At the end of a robot arm, one body has to link the last joint to a force sensor and shelter a small circuit board. Heights are from the tool face, angles from the panel socket, counterclockwise as seen from the joint. The joint offers a Ø65.9 spigot from 46.2 down to 39.2 mm, with six radial M3 threads 3.5 mm from its end, every 60° from 30°, but the first 8° out of step, at 38°. A rubber ring, 1 mm thick and Ø76 outside, goes round this seam from 39.2 to 46.2 mm, over the screws, and its lip seals against the joint. The sensor's rim is Ø63.9, seats at 21 mm, and has six M3 threads on Ø56, the first at 30°, and a 3 mm dowel seat on the same circle at 180°. A tool plate below it seals with an O-ring against a Ø64 bore, between 7.3 and 9.9 mm up. The Ø56 board sits at 28 mm on 2.5 mm spacers, held by four M3 screws on Ø46, the first at 45°. An M8 × 0.5 panel socket points sideways at 28 mm, 0°. The joint can apply 28 N m. Splashes: IP54. Yearly need: 4,000.

Sensor, seal and spigot must share one axis, which points to a turned part: 6061-T6 tube, Ø76 outside, then milled, drilled and anodised.

A web from 21 to 25.5 mm divides it. The sensor seats against the web's lower face in a Ø64 bore. That bore runs down to 6.5 mm and so also gives the O-ring its sealing surface. Six screws come through the web from above, their heads in counterbores, and a pressed dowel sets the sensor's angle. The board stands on the same web, on four M3 threads. A Ø38 hole in the middle leaves room for the sensor's lead.

The top is a collar with a Ø66 bore and six countersunk radial holes, one of them 8° out of step to match the spigot. Its outside is turned down to Ø74, so that the rubber ring lies flush over the screws and keeps splashes out of the seam. At 28 N m each screw carries about 141 N.

A flat 36 mm from the axis gives the panel socket a square face to seal on, with 4.5 mm of wall for its thread.

The model, in CadQuery:

```python
"""Tool housing."""

import cadquery as cq

TOOL_OFFSET = 99.6  # last joint's centre to the tool face
DOWEL_TIGHT = 0.02
DOWEL_D = 3
DOWEL = 8
LEAD = 0.4  # lead-in chamfer
CLEAR = {2: 2.4, 3: 3.4, 4: 4.5, 5: 5.5, 6: 6.6}
HEAD_ROOM = {3: 6.2, 5: 8.8}
BAND_THICK = 1  # the rubber ring over the seam's screws
SEAM_R, SEAM_BORE, SEAM_WIDE = 38, 33, 7
SEAM_SCREWS, SEAM_D, SEAM_SINK = 6, 3, 6
ODD_SCREW = 8  # one screw stands so many degrees out of step, so that a seam closes in one position only
SMALL_OUTPUT = 53.4  # last joint's centre to this collar's end
BRACKET = (6.5, TOOL_OFFSET - SMALL_OUTPUT)
SENSOR_R = 32
SENSOR_TOP = 21
SENSOR_RIM_AT = 28
RIM_SEAT = 23
WEB_BORE_R = 19
TOOL_WEB = 25.5
TOOL_BOARD_SCREW_AT = 23
SOCKET_AT, SOCKET_FLAT, SOCKET_FLAT_WIDE = 28, 36, 14
RIM_SCREWS = (6, 30)
TOOL_BOARD_SCREWS = (4, 45)


def spread(count, start=0):
    return [start + 360 * k / count for k in range(count)]


def seam_screw_hole(z):
    """A countersunk hole through the collar at +X, its head outward."""
    shank, deep = CLEAR[SEAM_D] / 2, SEAM_BORE - SEAM_R
    return (
        cq.Workplane("XZ", origin=(SEAM_R - BAND_THICK - 0.3, 0, z))
        .polyline([
            (deep, 0),
            (deep, shank),
            (shank - SEAM_SINK / 2, shank),
            (1.4, SEAM_SINK / 2 + 1.4),
            (1.4, 0),
        ])
        .close()
        .revolve(360, (0, 0), (1, 0))
    )


def tool_housing_outline():
    low, top = BRACKET
    return [
        (SEAM_R, low),
        (SEAM_R, top - SEAM_WIDE),
        (SEAM_R - BAND_THICK, top - SEAM_WIDE),
        (SEAM_R - BAND_THICK, top),
        (SEAM_BORE, top),
        (SEAM_BORE, top - SEAM_WIDE),
        (SEAM_BORE - 1.5, top - SEAM_WIDE),
        (SEAM_BORE - 1.5, TOOL_WEB),
        (WEB_BORE_R, TOOL_WEB),
        (WEB_BORE_R, SENSOR_TOP),
        (SENSOR_R, SENSOR_TOP),
        (SENSOR_R, low),
    ]


part = (
    cq.Workplane("XZ")
    .polyline(tool_housing_outline())
    .close()
    .revolve(360, (0, 0), (0, 1))
)
part = part.faces("<Z").edges(cq.selectors.RadiusNthSelector(1)).chamfer(2)
part = part.faces("<Z").edges(cq.selectors.RadiusNthSelector(0)).chamfer(0.6)
part = part.faces(">Z").edges(cq.selectors.RadiusNthSelector(0)).chamfer(LEAD)

screw_hole = seam_screw_hole(BRACKET[1] - SEAM_WIDE / 2)
first, *others = spread(SEAM_SCREWS, 180 / SEAM_SCREWS)
for turn in (first + ODD_SCREW, *others):
    part = part.cut(screw_hole.rotate((0, 0, 0), (0, 0, 1), turn))

part = (
    part.copyWorkplane(cq.Workplane("XY", origin=(0, 0, TOOL_WEB)))
    .polarArray(SENSOR_RIM_AT, RIM_SCREWS[1], 360, RIM_SCREWS[0])
    .cboreHole(CLEAR[3], HEAD_ROOM[3], TOOL_WEB - RIM_SEAT, 8)
    .polarArray(TOOL_BOARD_SCREW_AT, TOOL_BOARD_SCREWS[1], 360, TOOL_BOARD_SCREWS[0])
    .hole(3, 8)
    .pushPoints([(-SENSOR_RIM_AT, 0)])
    .hole(DOWEL_D - DOWEL_TIGHT, DOWEL)
)

# the flat and M8 x 0.5 for the tool socket
socket = cq.Workplane("YZ", origin=(SOCKET_FLAT, 0, SOCKET_AT))
part = part.cut(socket.rect(40, SOCKET_FLAT_WIDE).extrude(5))
part = part.cut(socket.circle(8 / 2).extrude(-5.5))

result = part
```
